This housing is the elbow of a six-axis arm. It holds the elbow's and the forearm's drives. Datum: the elbow axis and the middle plane.

- Elbow gear: face 72 mm to one side, spigot 70, six M5 on 82. The arm's rim turns at 73.5 mm. Peak 85 N m.
- Hollow journal: face 66 mm to the other side, spigot 70, three M4 on 82. The elbow motor (40 square, 120 long) lies between and leaves this way.
- Roll gear: face 54 mm in front, axis 60 mm up, pilot 48, six M4 on 71. Peak 26 N m. Behind it sit a bearing (32 x 7) and a lip seal (28 x 4).
- Back, 68 mm behind, positions toward the journal and up: a plate with M4 at (30, 9), (-10, 9), (30, 94), (-10, 94) and 4 mm dowels at (10, 9), (10, 94); a cover with M4 at (±49, 93), (±49, -2). The plate's motor, 40 square at (32.5, 60), reaches 93 mm in. Hands and plugs need access.
- Top, positions toward the journal and to the back: two M6 eyebolts at (±38, -30) lift the arm, 30 kg, or 49 kg with its cell plate and bow; an M20 user socket at (0, -27); an M5 air fitting at (-34, 12).
- Sides: in each an M6 grease port for the roll gear, 43.5 mm in front and 49 mm up; on the elbow gear's side a hole for the cable clamp's M5 screw, 56 mm behind and 31 mm up.
- Zero: a 6 mm key enters a notch in each gear's face.

Indoors, foam dust. 1,000 a year.

Two drives cross in one box, each with a bore that must run true, and the inside is larger than any of its mouths. That asks for a cored sand casting in A356, parted on the middle plane and machined from five sides.

The two 70 mm bores on the elbow axis are machined in line, so gear and journal need no setting. The box is 120 mm wide with 5 mm side walls. A barrel of about 98 mm diameter carries the two round faces out to 72 and 66 mm.

The front wall is 16 mm thick, because the roll gear's recess (3.5 mm), the bearing's 7 mm and the seal lie one behind another in it. The back is open over 109 x 69 mm, so the roll motor goes in and a hand reaches the plugs. The elbow gear's M5 threads are 13.5 mm deep. The top has spot-faced seats for the eyebolts.

The part in build123d (millimetres):

```python
"""Elbow housing. x runs along the elbow axis toward the journal, y to the back, z up. Places on the back face count x the other way, away from the journal, so their signs are opposite to the brief's."""

import math
from functools import cache
from typing import Callable, NamedTuple
from build123d import *

EAST, WEST, REAR, FRONT, UP, DOWN = (1, 0, 0), (-1, 0, 0), (0, 1, 0), (0, -1, 0), (0, 0, 1), (0, 0, -1)
FLIP = Rot(180, 0, 0)


def facing(out, x=0, y=0, z=0):
    """A place whose z points along out. Looking east its x and y are the link's y and z; looking to the front, x and z."""
    across = {EAST: REAR, WEST: REAR, REAR: WEST, FRONT: EAST, UP: EAST, DOWN: EAST}[out]
    return Plane((x, y, z), across, out).location


def up(z):
    return Pos(0, 0, z)


def spots(place, points):
    return [place * Pos(p[0], p[1]) for p in points]


def bolt_circle(place, d, count, start=0):
    return [place * Rot(0, 0, start + 360 * k / count) * Pos(d / 2, 0) for k in range(count)]


def pairs(*points):
    return [(way * u, v) for u, v in points for way in (1, -1)]


class Holes(NamedTuple):
    """Like holes. kind: drill, blind, tap, tap through, ream, seat (flat floor), bore (a fit, with a lead-in) or slot (it runs along x). Each place is a mouth, z out of the metal."""
    kind: str
    d: float
    depth: float
    places: list
    run: float = 0


class Gear(NamedTuple):
    """A strain wave unit with its crossed roller bearing. z = 0 is its mounting face, the output looks along +z."""
    flange: float
    flange_t: float
    body: float
    length: float
    boss: float
    pilot: float
    circle: float
    bolts: int
    bolt: int
    out_circle: float
    out_bolt: int
    cup: float
    cup_depth: float
    bore: float
    o_ring: float
    grams: float


class Cover(NamedTuple):
    """A moulded cover, its rim on z = 0. dome(inset) is its body; each notch (x, y, heading) takes a screw."""
    dome: Callable
    wall: float
    screw: int
    notches: list


LOWER_ARM = 260
ELBOW_OFFSET = 60
DRAFT, COVER_DRAFT, PRINT = 1.5, 2.5, 24  # a casting's skin runs on past its open faces by PRINT, as the core's print
LEAD_IN = 0.5
SLIDING = 0.02
DOWEL_FIT = 0.02  # a dowel's hole is so much under its size in the piece that keeps it, and over in the other
END_PLAY = 0.5
PITCH = {3: 0.5, 4: 0.7, 5: 0.8, 6: 1, 8: 1.25, 10: 1.5, 20: 1.5}
CLEAR = {3: 3.4, 4: 4.5, 5: 5.5, 6: 6.6, 8: 9, 10: 11}
ZERO_KEY, ZERO_DEEP = 6, 3  # an axis is at zero when a key of this width enters a notch in each of its links
GEAR25W = Gear(130, 38, 110, 46, 92, 84, 120, 12, 5, 42, 8, 62, 28, 20, 90, 3900)
GEAR25 = Gear(107, 10, 86, 46, 67, 67, 96, 8, 5, 42, 8, 62, 28, 20, 82, 1500)
GEAR20 = Gear(93, 10, 72, 38, 56, 56, 82, 6, 5, 32, 6, 51, 24, 14, 64, 980)
GEAR17 = Gear(79, 8, 63, 37, 50, 48, 71, 6, 4, 38, 4, 43, 24, 15, 55, 680)
GEAR_PILOT = 3
B6804 = (20, 32, 7)
ROLL_SEAL = (22, 28, 4)
MOTOR_PLATE = {GEAR25W: (12, 84, 62), GEAR25: (10, 84, 62), GEAR20: (8, 70, 54)}  # thickness, spigot, and the bore that the wave generator passes
OUTLET_RISE = 33
LINK_COVER = 26
LINK_HUBS = (49, 45)
ELBOW_WIDE, ELBOW_WALL, ELBOW_MOUTH, ELBOW_R, ELBOW_TOP = 120, 5, 54.6, 53, 108  # wall, and half width of the open back
ELBOW_FAR, ELBOW_NEAR, ELBOW_FRONT, ELBOW_REAR, ELBOW_COVER = -72, 66, -54, 68, 38
ELBOW_HOOD = ((58, -12, 102), (55, 13, 99))  # the cover at its rim and its end: half width, bottom, top
ROLL_RING_R, EYEBOLTS, TOP_SEATS = 45, pairs((38, -30)), 105.5
ROLL_PORT = (51, -43.5, 49)  # the roll gear's grease inlet; its outlet lies opposite
ROLL_PLATE_SCREWS, ROLL_DOWEL, ROLL_DOWELS = [(u, v) for v in (9, 94) for u in (-30, 10)], (4, 12), [(-10, 9), (-10, 94)]
FORK_NOSE = -265
FORK_R = 42
BELT_COVER = 26
CHEEK_COVER = 15
WRIST_COVER = 34
WRIST_HOOD = ((31.5, -31.5, 32), (29.5, -26, 26))
ELBOW_FACE = facing(WEST, ELBOW_FAR)
ELBOW_CAP = facing(EAST, ELBOW_NEAR)
ROLL_FACE = facing(FRONT, 0, ELBOW_FRONT, ELBOW_OFFSET)
ELBOW_BACK = facing(REAR, y=ELBOW_REAR)


def rounded(*corners):
    """A polygon. A third number rounds that corner, or chamfers it if negative."""
    with BuildSketch() as sketch:
        Polygon(*[corner[:2] for corner in corners], align=None)
        for u, v, *size in corners:
            if size:
                (fillet if size[0] > 0 else chamfer)(sketch.vertices().sort_by_distance((u, v, 0))[0], abs(size[0]))
    return sketch.sketch


def wrapped(*circles, inset=0):
    """The outline that a band takes counter-clockwise round circles (x, y, r); a negative radius is a hollow."""
    circles, tangents = [(u, v, r - inset) for u, v, r in circles], []
    for (u, v, r), (p, q, s) in zip(circles, circles[1:] + circles[:1]):
        way = math.atan2(q - v, p - u) - math.acos((r - s) / math.hypot(p - u, q - v))
        tangents.append(((u + r * math.cos(way), v + r * math.sin(way)), (p + s * math.cos(way), q + s * math.sin(way))))
    with BuildSketch() as sketch:
        with BuildLine():
            for (start, end), (after, _) in zip(tangents, tangents[1:] + tangents[:1]):
                TangentArc(end, after, tangent=Line(start, end) % 1)
        make_face()
    return sketch.sketch


def oblong(x0, y0, x1, y1, r):
    return rounded((x0, y0, r), (x1, y0, r), (x1, y1, r), (x0, y1, r))


def upright(size, r, inset=0):
    """An oblong from its half width, bottom and top."""
    half, bottom, top = size
    return oblong(inset - half, bottom + inset, half - inset, top - inset, r - inset)


def slab(outline, place, *reaches, edge=0, draft=DRAFT):
    """An outline drawn out from its place with draft, to one side or both, its far edges rounded."""
    with BuildPart() as body:
        for reach in reaches:
            way, face = Plane(place).z_dir * math.copysign(1, reach), (place * outline).face()
            extrude(face if face.normal_at().dot(way) > 0 else -face, abs(reach), dir=way, taper=draft)
            if edge:
                fillet(body.faces().sort_by(Axis((0, 0, 0), way))[-1].edges(), edge)
    return body.part


def turned(place, *corners):
    """A section (r, z) turned about the z of its place."""
    with BuildPart() as body:
        revolve(place * (Plane.XZ * rounded(*corners)), Axis(place))
    return body.part


def blended(first, *others):
    """Bodies joined one after another, each (body, radius) with a fillet along its seam."""
    with BuildPart() as whole:
        add(first)
        for body, radius in others:
            before = whole.part
            add(body)
            fillet(new_edges(before, body, combined=whole.part), radius)
    return whole.part


def beyond(place, d, stock=0, reach=2 * PRINT):
    """What is cut off above a round face."""
    return turned(place, (0, stock), (d / 2, stock), (d / 2, reach), (0, reach))


def tap_drill(d):
    return round(d - PITCH[d], 1)


def hole_section(kind, d, depth):
    r = d / 2
    if kind == "tap":
        core, drilled = tap_drill(d) / 2, depth + 3 * PITCH[d]
        return [(0, 0), (r, 0), (r, -depth), (core, -depth), (core, -drilled), (0, -drilled - core * math.tan(math.radians(31)))]
    if kind == "blind":
        return [(0, 0), (r, 0), (r, -depth), (0, -depth - r * math.tan(math.radians(31)))]
    if kind == "bore":
        return [(0, 0), (r + LEAD_IN, 0), (r, -LEAD_IN), (r, -depth), (0, -depth)]
    over = 4 if kind == "seat" else 0
    return [(0, over), (r, over), (r, -depth), (0, -depth)]


def sink(holes):
    """Cuts a table of holes into the part that is being built."""
    cutters = []
    for kind, d, depth, places, run in holes.values():
        cutter = slab(wrapped((0, 0, d / 2), (run, 0, d / 2)), Location(), -depth, draft=0) if run else turned(Location(), *hole_section(kind, d, depth))
        cutters += [place * cutter for place in places]
    add(cutters, mode=Mode.SUBTRACT)


def zero_notch(place, r, deep=ZERO_DEEP):
    """A notch in a joint's face, outward along x from the radius r."""
    return Holes("slot", ZERO_KEY, deep, [place * Pos(r, 0)], 2 * ZERO_KEY)


def flange_bolts(place, gear):
    return bolt_circle(place, gear.circle, gear.bolts, 22.5 if gear.bolts == 8 else 0)


def link_outline(inset=0):
    return wrapped((0, 0, LINK_HUBS[0]), (48, 75, -30), (57, 190, -40), (0, LOWER_ARM, LINK_HUBS[1]), inset=inset)


def cheek_outline(inset=0):
    return wrapped((FORK_NOSE, 0, FORK_R - 1), (-86, -27, 12), (-86, 27, 12), inset=inset)


def hood(low, high, height, radius, edge, inset):
    """A body that tapers from one oblong (half width, bottom, top) to another."""
    with BuildPart() as body:
        sections = []
        for share in (0, 1 - inset / height):
            sections.append(up(height * share) * upright([a + (b - a) * share for a, b in zip(low, high)], radius, inset))
        loft(sections, ruled=True)
        fillet(body.faces().sort_by(Axis.Z)[-1].edges(), edge - inset)
    return body.part


COVERS = {
    "arm": Cover(lambda inset: slab(link_outline(inset), Location(), LINK_COVER - inset, edge=12 - inset, draft=COVER_DRAFT), 2.5, 4,
                 [(-39, LOWER_ARM + 4, 175), (39, LOWER_ARM + 4, 5), (-41, 125, 180), (11.5, 125, 0), (-32, -29, 222), (32, -29, -42)]),
    "elbow": Cover(lambda inset: hood(*ELBOW_HOOD, ELBOW_COVER, 14, 9, inset), 2.5, 4,
                   [(49, 93, 45), (-49, 93, 135), (49, -2, -45), (-49, -2, 225)]),
    "belt": Cover(lambda inset: slab(cheek_outline(inset), Location(), BELT_COVER - inset, edge=9 - inset, draft=COVER_DRAFT), 2, 3,
                  [(-300.5, 0, 180), (-188, 34, 90), (-188, -34, -90), (-79, 0, 0)]),
    "cheek": Cover(lambda inset: slab(cheek_outline(inset), Location(), CHEEK_COVER - inset, edge=7 - inset, draft=COVER_DRAFT), 2, 3,
                   [(-300.5, 0, 180), (-188, 34, 90), (-188, -34, -90), (-79, 0, 0)]),
    "wrist": Cover(lambda inset: hood(*WRIST_HOOD, WRIST_COVER, 6, 5, inset), 2, 3,
                   [(20, -26.5, -90), (-20, -26.5, -90), (26.5, 23, 0), (-26.5, 23, 180)]),
}


class Trunnion(NamedTuple):
    """A barrel's end cap with the hollow journal that carries the cable arm. z = 0 lies on the barrel. end_play: each side of its bearing; slit: the bearing of its liner's, which no line sweeps."""
    gear: Gear
    r: float
    start: float
    end_play: float
    screws: int
    first_screw: float
    slit: float


ELBOW_TRUNNION = Trunnion(GEAR20, ELBOW_R - 4, ELBOW_NEAR, END_PLAY, 3, 90, 150)


def trunnion_bolts(place, cap):
    return bolt_circle(place, cap.gear.circle, cap.screws, cap.first_screw)


USER_SOCKET, AIR_OUTLET, TOP_SCREW = Pos(0, -27, TOP_SEATS), Pos(-34, 12, TOP_SEATS - 1), Pos(28, 26, TOP_SEATS - 1)
FLANK_SCREWS = spots(facing(EAST, ELBOW_WIDE / 2), [(54, 66), (54, 52)])
ELBOW_CLAMP, ELBOW_CLAMP_WALL = facing(EAST, -ELBOW_MOUTH, 56, 31) * Rot(0, 0, 180), ELBOW_WIDE / 2 - ELBOW_MOUTH  # on the far wall, with its screw from outside
ELBOW_CLAMP_SCREW, FRONT_PLUG = ELBOW_CLAMP * up(-ELBOW_CLAMP_WALL) * FLIP, facing(FRONT, 43, -51.7, 4)
ROLL_PORTS, ROLL_PORT_END = [facing(side, side[0] * ROLL_PORT[0], *ROLL_PORT[1:]) for side in (EAST, WEST)], 17
ROLL_FLOOR = ROLL_FACE * up(-GEAR_PILOT - 0.5)
ELBOW_HOLES = {
    "elbow bore": Holes("bore", MOTOR_PLATE[GEAR20][1], 21, [ELBOW_FACE]),
    "elbow threads": Holes("tap", 5, 13.5, flange_bolts(ELBOW_FACE, GEAR20)),
    "trunnion bore": Holes("bore", MOTOR_PLATE[GEAR20][1], 15, [ELBOW_CAP]),
    "trunnion threads": Holes("tap", 4, 7.5, trunnion_bolts(ELBOW_CAP, ELBOW_TRUNNION)),
    "flank threads": Holes("tap through", 5, ELBOW_WALL + 1, FLANK_SCREWS),
    "clamp hole": Holes("drill", CLEAR[5], ELBOW_CLAMP_WALL, [ELBOW_CLAMP_SCREW]),
    "plug thread": Holes("tap through", 5, 7, [FRONT_PLUG]),
    "roll recess": Holes("bore", GEAR17.pilot, GEAR_PILOT + 0.5, [ROLL_FACE]),
    "roll bearing seat": Holes("bore", B6804[1] + SLIDING, B6804[2], [ROLL_FLOOR]),
    "roll seal seat": Holes("bore", ROLL_SEAL[1], 7, [ROLL_FLOOR * up(-B6804[2])]),
    "port seats": Holes("seat", 8, ELBOW_WIDE / 2 - ROLL_PORT[0], [port * up(ELBOW_WIDE / 2 - ROLL_PORT[0]) for port in ROLL_PORTS]),
    "port threads": Holes("tap", 6, 7.5, ROLL_PORTS),
    "grease ways": Holes("blind", tap_drill(6), ROLL_PORT[0] - ROLL_PORT_END, ROLL_PORTS),
    "grease mouths": Holes("blind", 3.3, 7, spots(ROLL_FLOOR, pairs((ROLL_PORT_END + 0.5, ROLL_PORT[2] - ELBOW_OFFSET)))),
    "roll's zero notch": zero_notch(ROLL_FACE * Rot(0, 0, 150), ROLL_RING_R - 4),
    "elbow's zero notch": zero_notch(ELBOW_FACE * Rot(0, 0, -OUTLET_RISE), ELBOW_R - 9),
    "dowel holes": Holes("ream", ROLL_DOWEL[0] + DOWEL_FIT, 20, spots(ELBOW_BACK, ROLL_DOWELS)),
    "roll threads": Holes("tap", 4, 9.5, flange_bolts(ROLL_FACE, GEAR17)),
    "back threads": Holes("tap", 4, 9, spots(ELBOW_BACK, ROLL_PLATE_SCREWS + COVERS["elbow"].notches)),
    "eyebolt seats": Holes("seat", 16, 2, spots(up(TOP_SEATS + 2), EYEBOLTS) + [AIR_OUTLET * up(2), TOP_SCREW * up(2)]),
    "socket seat": Holes("seat", 32, 2, [USER_SOCKET * up(2)]),
    "eyebolt threads": Holes("tap through", 6, 14, spots(up(TOP_SEATS), EYEBOLTS)),
    "socket thread": Holes("tap through", 20, 20, [USER_SOCKET]),
    "top threads": Holes("tap through", 5, 12, [AIR_OUTLET, TOP_SCREW]),
}


@cache
def elbow_skin():
    half, end = ELBOW_WIDE / 2, ELBOW_REAR + PRINT
    flank = wrapped((0, -3, ELBOW_R), (end - 8, 18, 16), (end - 8, 87, 16), (-32, ELBOW_TOP - 18, 18))
    barrel = turned(facing(EAST), (0, ELBOW_FAR - 2), (ELBOW_R - 4, ELBOW_FAR - 2), (ELBOW_R - 3.3, -48), (ELBOW_R - 6, -40), (ELBOW_R - 6, 40),
                    (ELBOW_R - 3.5, 48), (ELBOW_R - 4, ELBOW_NEAR + 2), (0, ELBOW_NEAR + 2))
    collar = turned(ROLL_FACE * Rot(0, 0, 90), (0, -24), (ROLL_RING_R, -24), (ROLL_RING_R, PRINT), (0, PRINT))
    return blended(slab(flank, facing(EAST), half, -half, edge=14), (barrel, 3), (collar, 3))


def elbow_core(stock=0):
    wall = ELBOW_FRONT + 16
    half, r, bore, frame = ELBOW_WIDE / 2 - ELBOW_WALL, ELBOW_R - 6, MOTOR_PLATE[GEAR20][1] / 2 - 2.5, ELBOW_REAR - 13
    with BuildPart() as core:
        add(slab(wrapped((0, -3, r), (frame - 12, 10, 12), (frame - 12, 86, 12), (wall + 12, 81, 12), (wall - 6, 30, -6)), facing(EAST), half, -half, edge=9))
        add(slab(upright((ELBOW_MOUTH, 18, 87), 4), ELBOW_BACK, -24, 5, draft=0))
        add(turned(facing(EAST), (0, ELBOW_FAR - PRINT), (bore - 1, ELBOW_FAR - PRINT), (bore, ELBOW_FAR - 2), (bore, ELBOW_NEAR + 2), (bore - 1, ELBOW_NEAR + PRINT), (0, ELBOW_NEAR + PRINT)))
    return core.part


def elbow_trim(stock=0):
    return [beyond(ROLL_FACE, 130, stock), beyond(ELBOW_BACK, 300, stock)]


skin = elbow_skin()
cuts = [*elbow_trim(), beyond(ELBOW_FACE, 120), beyond(ELBOW_CAP, 120), elbow_core()]
holes = ELBOW_HOLES

with BuildPart() as piece:
    add(skin)
    for cut in cuts:
        add(cut, mode=Mode.SUBTRACT)
    sink(holes)

result = piece.part
```
